- Fixes one landing leg under a drone's centre plate. Datum: the point where the leg's axis meets the plate's underside.
- The leg is a 20 mm carbon tube, 18 mm inside, leaning outward 22° from plumb. Its top end lies 8 mm down the axis.
- The plate is 2.5 mm laminate with four 4.5 mm holes: ±13 mm in the direction of lean, ±12 mm across it. M4 x 8 screws come from above.
- Another fitting sits on the leg from 63 mm down.
- Hard landing: 350 N upward at the foot, 432 mm down the leg.
- The leg must be replaceable. Field dirt and pesticide.
- 1,200 a year.

The foot stands 162 mm outside the datum, 142 mm beyond the socket's outer edge. A hard landing turns the socket about that edge with 350 N x 142 mm = 50 N m. The two M4 screws on the far side, 32 mm from the edge, take roughly 0.8 kN each.

The socket is a wedge, milled from 6061 and anodised. Its top is cut 22° off square to the bore, so the angle is in the metal and nobody sets it at assembly. The block is 36 x 33 mm, just larger than the screw pattern, and its four M4 threads are 7 mm deep, square to the plate.

A 24 mm sleeve runs down to 46 mm, well short of the next fitting. Its 20.06 mm bore holds 38 mm of leg against a shoulder. The sleeve is slit, and an M3 pinch screw in a lug at its mouth closes it, so a broken leg comes out by loosening one screw here.

The part in CadQuery (millimetres):

```python
"""Leg socket. A wedge under the lower plate, which sets the leg's splay.
The origin is where the leg's axis meets the plate's underside; X runs up the leg, Y inward and square to it, Z level."""

import math
import cadquery as cq

PITCH = {2.5: 0.45, 3: 0.5, 4: 0.7, 5: 0.8}
CORE = {2.5: 2.05, 3: 2.5, 4: 3.3, 5: 4.2}
CLEAR = {3: 3.4, 4: 4.5}
LEAD_IN = 0.5
SOCKET_PLAY = 0.06
LEG_TUBE = 20
LEG_SLEEVE = 24
BAND_RISE, BAND_LENGTH = 0.5, 8
LUG_REACH, LUG_HEIGHT, LUG_FILLET, LUG_END = 8, 10, 5.2, 3
PINCH_OFFSET, SPOT_FACE = 4, 6
SLIT, SLIT_SAW, SLIT_OVER = 1, 40, 2
HINGE_CORNER = 2
SPLAY = 22
SIN, COS = math.sin(math.radians(SPLAY)), math.cos(math.radians(SPLAY))
SOCKET_BLOCK, SOCKET_DEPTH, SOCKET_SHOULDER, SOCKET_MOUTH = (36, 33), 16, 8, 46
SOCKET_SCREWS, SOCKET_THREAD = [(a, b) for a in (-13, 13) for b in (-12, 12)], 7
LEG_UP, LEG_OUT = (COS, -SIN, 0), (-SIN, -COS, 0)  # plumb and level, as a leg's fittings see them

plate = cq.Plane(origin=(0, 0, 0), xDir=LEG_OUT, normal=LEG_UP)


def tapped(points, d, depth):
    """Blind threads, with their core holes two pitches deeper."""
    thread = cq.Workplane(plate).pushPoints(points).circle(d / 2).extrude(-depth)
    core = cq.Workplane(plate).pushPoints(points).circle(CORE[d] / 2).extrude(-(depth + 2 * PITCH[d]))
    return thread.union(core)


def make_sleeve():
    """A sleeve along X that grips a tube: a band at its mouth carries the lug of an M3 pinch screw."""
    mouth = cq.Workplane("YZ", origin=(-SOCKET_MOUTH, 0, 0))
    reach = LEG_SLEEVE / 2 + LUG_REACH
    band_radius = LEG_SLEEVE / 2 + BAND_RISE
    lug_root = math.sqrt(band_radius**2 - (LUG_HEIGHT / 2) ** 2)
    lug = mouth.center(reach / 2, 0).rect(reach, LUG_HEIGHT).extrude(BAND_LENGTH)
    band = (
        mouth.circle(band_radius)
        .extrude(BAND_LENGTH)
        .union(lug)
        .edges("|X")
        .edges(
            cq.selectors.BoxSelector(
                (-SOCKET_MOUTH, lug_root - 0.1, -LUG_HEIGHT),
                (-SOCKET_MOUTH + BAND_LENGTH, lug_root + 0.1, LUG_HEIGHT),
            )
        )
        .fillet(LUG_FILLET)
        .edges("|Z")
        .edges(">Y")
        .fillet(LUG_END)
    )
    return mouth.circle(LEG_SLEEVE / 2).extrude(SOCKET_MOUTH - SOCKET_DEPTH).union(band)


def make_bore():
    """The tube's socket, with a lead-in at the mouth."""
    radius = (LEG_TUBE + SOCKET_PLAY) / 2
    return (
        cq.Workplane("XY")
        .polyline([
            (-SOCKET_MOUTH, 0),
            (-SOCKET_MOUTH, radius + LEAD_IN),
            (-SOCKET_MOUTH + LEAD_IN, radius),
            (-SOCKET_SHOULDER, radius),
            (-SOCKET_SHOULDER, 0),
        ])
        .close()
        .revolve(360, (0, 0, 0), (1, 0, 0))
    )


def make_kerf():
    saw_x = -SOCKET_DEPTH - SLIT_SAW / 2 - 0.5
    saw_y = LEG_TUBE / 2 - SLIT_OVER + SLIT_SAW / 2
    return (
        cq.Workplane("XY")
        .center(saw_x - SLIT_SAW / 2, saw_y)
        .slot2D(2 * SLIT_SAW, SLIT_SAW)
        .extrude(SLIT / 2, both=True)
    )


def make_pinch():
    x, y = -SOCKET_MOUTH + BAND_LENGTH / 2, LEG_SLEEVE / 2 + PINCH_OFFSET
    middle = cq.Workplane("XY", origin=(x, y, 0))
    spot_face = middle.workplane(offset=LUG_HEIGHT / 2).circle(SPOT_FACE / 2).extrude(LUG_HEIGHT / 2)
    clearance = middle.circle(CLEAR[3] / 2).extrude(LUG_HEIGHT)
    thread = middle.circle(3 / 2).extrude(-LUG_HEIGHT)
    return spot_face.union(clearance).union(thread)


def make_leg_socket():
    """A wedge under the lower plate, which sets the leg's splay."""
    above_plate = cq.Workplane(plate).rect(100, 100).extrude(50)
    return (
        cq.Workplane("XY")
        .box(2 * SOCKET_DEPTH, *SOCKET_BLOCK)
        .edges("|X")
        .fillet(HINGE_CORNER)
        .cut(above_plate)
        .union(make_sleeve())
        .cut(make_bore())
        .cut(make_kerf())
        .cut(make_pinch())
        .cut(tapped(SOCKET_SCREWS, 4, SOCKET_THREAD))
    )


result = make_leg_socket()
```
